We need the fixed catch for the equipment hatch on a foam model aeroplane. A sprung bolt in the hatch snaps into it when the hatch is pressed down.

Measure heights from the bolt's flat underside and widths from the centre plane. The bolt's nose is 5 mm wide and 7.5 mm high, and reaches 3.5 mm past the hatch's rear face. A ramp under it, 25° from upright, pushes the bolt back as the hatch comes down. The catch stands 0.3 mm behind that face, in a foam post 10.5 mm thick that begins 12.5 mm below the datum. The aeroplane's outer skin is 11.3 mm above it.

Air at 80 km/h lifts the hatch's rear with about 5 N. The foam must not take that on a small edge. Full sun; 3,000 a year.

Foam would wear under a snapping bolt, so the catch is a hard plate. ASA stands the sun, and injection moulding forms slot, bevel and shoulders in one shot.

The plate is 2.5 mm thick, so the bolt's 3.5 mm reach passes right through it. The slot is 9 × 8.1 mm: 0.3 mm above and below the nose, and 2 mm at each side for a hatch that sits off centre. The bar over the slot is 3.4 mm high. With 5 N at the middle of its 9 mm span, it sees 11 N mm, or about 3 MPa at the top, where the bevel thins it.

Below the slot the plate widens from 14 to 22 mm. These shoulders lie under the foam, so a pull on the hatch bears on them and not on glue alone. But they offer only 2 × 4 × 2.5 = 20 mm², and 5 N on that is 0.25 MPa, about where bead foam yields. So the plate's whole back must be glued to the post: its 250 mm² or so bring the load down to 0.02 MPa, and the shoulders are the reserve. The top ends just under the skin. Its front edge is bevelled at 25° to match the ramp, so the bolt slides over it without catching.

The model, in build123d:

```python
"""Latch keeper. The bolt's ramp slides on its bevelled top. Its shoulders lie under the foam.

Y is up, and the bolt's flat underside lies at Y = 208.5. Z = 0 is the face toward the hatch, and Z runs away from it.
"""

import math
from build123d import *

LATCH_AT = (0, 53, 218.5)
LATCH_ROOM = (9, 25, 10)
BOLT_NOSE = (5, 6, 7.5)
KEEPER_W, KEEPER_Z, KEEPER_T, KEEPER_SLOT = (22, 14), (200, 207, 219.7), 2.5, 9  # foot and neck; foot, shoulders and top, which reaches the skin


def tan(degrees):
    return math.tan(math.radians(degrees))


def both_sides(edge):
    """A closed outline from its right half."""
    return [*edge, *((-u, v) for u, v in reversed(edge))]


def prism(plane, outline, depth, draft=0.0):
    """A polygon pushed along the plane's normal, or against it if depth is negative. Draft widens it on the way."""
    with BuildPart() as body:
        with BuildSketch(plane) as foot:
            Polygon(*(outline if sum(a[0] * b[1] - a[1] * b[0] for a, b in zip(outline, [*outline[1:], outline[0]])) > 0 else outline[::-1]), align=None)
        if draft:
            with BuildSketch(plane.offset(depth)):
                add(foot.sketch_local)
                offset(amount=abs(depth) * tan(draft), kind=Kind.INTERSECTION)
            loft(ruled=True)
        else:
            extrude(amount=depth)
    return body.part


def side_view(x):
    """The plane for outlines in (y, z)."""
    return Plane.YZ.offset(x)


BOLT_SLOPE = 25

(foot, neck), (low, shoulder, top) = KEEPER_W, KEEPER_Z
with BuildPart() as keeper:
    with BuildSketch() as outline:
        Polygon(*both_sides([(foot / 2, low), (foot / 2, shoulder), (neck / 2, shoulder), (neck / 2, top)]), align=None)
        fillet(outline.vertices(), 0.6)
        with Locations((0, LATCH_AT[2] - LATCH_ROOM[2] + BOLT_NOSE[2] / 2)):
            RectangleRounded(KEEPER_SLOT, BOLT_NOSE[2] + 0.6, 0.6, mode=Mode.SUBTRACT)
    extrude(amount=KEEPER_T)
    add(prism(side_view(-neck), [(top - 2, 0), (top, 2 * tan(BOLT_SLOPE)), (top, 0)], 2 * neck), mode=Mode.SUBTRACT)

result = keeper.part
```
